- One of two upright side plates, 94 mm apart, of a gripper's carriage. One design serves both sides.
- Datum: pivot of the swinging finger row; X outward, Z up, in mm.
- Pivot: 6001 bearing, 28 × 8, under a cap with four M3 on a 37 circle.
- Cylinder trunnion at (120.4, 72.5): 21 mm boss, two M4 at 15 above and below.
- Cross bars with 12 mm spigots at (−71.7, 38.7), (16, 90) and (−36, 85).
- Guide housing: 5 mm dowels at (−107, 78) and (−11, 78), 96 ±0.04 apart; M6 screws 13 above and below each.
- The frame's underside is at Z 109.
- Tube clip: an M5 stud, welded to the outer face of one of the two plates at (54, 83). A 6 mm air tube from it crosses over the top edge at (92, 104).
- Loads in a sideways stop: 0.7 kN at the bearing, 33 N m on the housing joint.
- 160 a year.

All the interfaces lie in one plane, so a flat plate does it. I take 8 mm 6061-T6, the width of the bearing, which then sits flush. The laser cuts the outline, two windows and the M6 clearance holes. The bearing, boss and spigot seats are bored afterwards in one set-up, because the linkage depends on their distances.

Two round dowel holes would not always meet pins whose spacing varies by 0.04 mm. The hole nearer the pivot is therefore round and locates the plate. The other is a slot, 5.02 × 6.02 mm along the line of the dowels, and only stops it turning. The four M6 screws carry the load by friction.

A round lobe of 23 mm radius leaves 9 mm of metal about the bearing and room for the cap's screws. The windows take out weight between the seats. The top edge lies at Z 103, 6 mm under the frame. Beyond X 30 it is lower, so that the air tube can cross: at X 92 it lies at Z 94.

CAD program (OpenSCAD, mm):

```openscad
// Cheek, drawn lying flat: X points outward, and the brief's Z is Y here. The pivot lies at (144, -115), as the origin is in the middle of the gripper, at the frame's top face.

$fn = 96;

eps = 0.01;
LEAD = 0.5;  // lead-in chamfer of bores, spigots and shaft ends
FIT = 0.02;  // what a located shaft or spigot is under its hole
CLEAR_M6 = 6.6;  // clearance hole
GUIDE_Z = -37;
SUPPORT_W = 50;
BUFFER_T = 4;
HOUSING_L = 108;
HOUSING_ARM = 12;
RETAINER_T = 2;
HOUSING_X = SUPPORT_W / 2 + BUFFER_T + RETAINER_T + HOUSING_L / 2;
ARM_XS = [-(HOUSING_L - HOUSING_ARM) / 2, (HOUSING_L - HOUSING_ARM) / 2];
HOUSING_SCREW = 13;
DOWEL_D = 5;
// a cheek's slot for its second ISO 2338 dowel: its width, and how much longer it is each way
DOWEL_SLOT_W = DOWEL_D + FIT;
DOWEL_FLOAT = 0.5;
PIVOT_X = 144;
PIVOT_Z = -115;
OPEN = 48;
CHEEK_T = 8;
CHEEK_X0 = 20;
CHEEK_X1 = 283;
CHEEK_TOP = -12;
LOBE_R = 23;
BEARING_D = 28;
BEARING_SEAT = BEARING_D - FIT;
CAP_PCD = 37;
SPIGOT_D = 12;
SLEEVE_D = 28;
BOSS_D = 21;
BOSS_HOLES = [[0, -15], [0, 15]];
CRANK_AT = [108, -30];
CRANK_L = 43;
LINK_L = 31;
HORN_L = 49.5;
HORN_AT = 60;
CLEVIS_NOSE = 12;
TILT = 10;
SWING_TRAVEL = 49;  // the part of the stroke that is used: the opening buffer stops the rod short
SWING_PIN = 120 + SWING_TRAVEL;  // trunnion to knee pin, row open

function polar(length, angle) = length * [cos(angle), sin(angle)];

// The angle above X of the way from a to b, both [x, z].
function bearing(a, b) = atan2(b[1] - a[1], b[0] - a[0]);

// The point [x, z] at these distances from a and b, on the right of the way from a to b.
function meet(a, from_a, b, from_b) =
    let (span = norm(b - a),
         angle = bearing(a, b) - acos((pow(from_a, 2) + pow(span, 2) - pow(from_b, 2)) / (2 * from_a * span)))
    a + polar(from_a, angle);

SIDES = [-1, 1];
PIVOT = [PIVOT_X, PIVOT_Z];
HORN = PIVOT + polar(HORN_L, OPEN + HORN_AT);
KNEE = meet(CRANK_AT, CRANK_L, HORN, LINK_L);
TRUNNION = KNEE + polar(SWING_PIN, TILT);
STOP_TIE = KNEE - polar(CLEVIS_NOSE + SLEEVE_D / 2, TILT);
TIES = [STOP_TIE, [160, -25]];
SPIGOTS = [TIES[0], TIES[1], CRANK_AT];
CAP_HOLES = [for (k = [0:3]) polar(CAP_PCD / 2, k * 90)];

CHEEK_SCREWS = [for (x = ARM_XS, s = SIDES) [HOUSING_X + x, GUIDE_Z + s * HOUSING_SCREW]];
// the dowel nearer the pivot locates the cheek, and the other only keeps it from turning
SLOT_DOWEL = [HOUSING_X + ARM_XS[0], GUIDE_Z];
HOLE_DOWEL = [HOUSING_X + ARM_XS[1], GUIDE_Z];

// The arc, as points, that rounds the corner p between its neighbours a and b.
function fillet(a, p, b, r) =
    let (u = (a - p) / norm(a - p),
         v = (b - p) / norm(b - p),
         half = acos(u * v) / 2,
         centre = p + (u + v) / norm(u + v) * r / sin(half),
         start = bearing(centre, p + u * r / tan(half)),
         sweep = (cross(u, v) < 0 ? 1 : -1) * (180 - 2 * half),
         steps = max(2, ceil($fn * abs(sweep) / 360)))
    [for (k = [0:steps]) centre + polar(r, start + sweep * k / steps)];

// A polygon with a fillet radius for each corner.
module rounded_polygon(points, radii) {
    n = len(points);
    polygon([
        for (i = [0:n - 1])
            each fillet(points[(i + n - 1) % n], points[i], points[(i + 1) % n], radii[i])
    ]);
}

module window(points) {
    rounded_polygon(points, [for (p = points) 7]);
}

// The cheek with its windows and screw holes, as the laser cuts it.
module cheek_outline() {
    toe = [CHEEK_X0, PIVOT_Z];
    heel = [185, PIVOT_Z];
    chin = [CHEEK_X1, -58];
    nose = [CHEEK_X1, -15];
    dip = [192, -26];
    brow = [174, CHEEK_TOP];
    difference() {
        union() {
            rounded_polygon(
                [toe, heel, chin, nose, dip, brow, [CHEEK_X0, CHEEK_TOP]],
                [11, 11, 11, 4, 4, 4, 4]
            );
            translate(PIVOT) circle(LOBE_R);
        }
        window([[51, -23], [51, -60], [87, -60], [87, -92], [119, -92], [119, -50], [96, -44], [96, -23]]);
        window([[152, -44], [152, -80], [184, -96], [244, -62], [244, -35]]);
        for (p = CHEEK_SCREWS) translate(p) circle(d = CLEAR_M6);
    }
}

// Holes right through the cheek.
module drill(places, d) {
    for (p = places)
        translate([p[0], p[1], -eps]) cylinder(d = d, h = CHEEK_T + 2 * eps);
}

// Draws a round tool out along X, by this much each way.
module stretch(travel) {
    hull()
        for (s = SIDES) translate([s * travel, 0, 0]) children();
}

// Through holes with a 45 degree lead-in at both ends; with some travel they are slots.
module bore(places, d, travel = 0) {
    for (p = places)
        translate([p[0], p[1], CHEEK_T / 2]) {
            stretch(travel)
                cylinder(d = d, h = CHEEK_T + 2 * eps, center = true);
            for (m = [0, 1])
                mirror([0, 0, m])
                    stretch(travel)
                        translate([0, 0, CHEEK_T / 2 - LEAD])
                            cylinder(r1 = d / 2, r2 = d / 2 + LEAD + eps, h = LEAD + eps);
        }
}

module cheek() {
    difference() {
        linear_extrude(CHEEK_T) cheek_outline();
        // Lies along the line of the two dowels, and takes up the tolerance of their distance.
        bore([SLOT_DOWEL], DOWEL_SLOT_W, DOWEL_FLOAT);
        bore([PIVOT], BEARING_SEAT);
        bore([TRUNNION], BOSS_D);
        bore(SPIGOTS, SPIGOT_D);
        bore([HOLE_DOWEL], DOWEL_D);
        drill([for (p = CAP_HOLES) PIVOT + p], 3);
        drill([for (p = BOSS_HOLES) TRUNNION + p], 4);
    }
}

cheek();
```
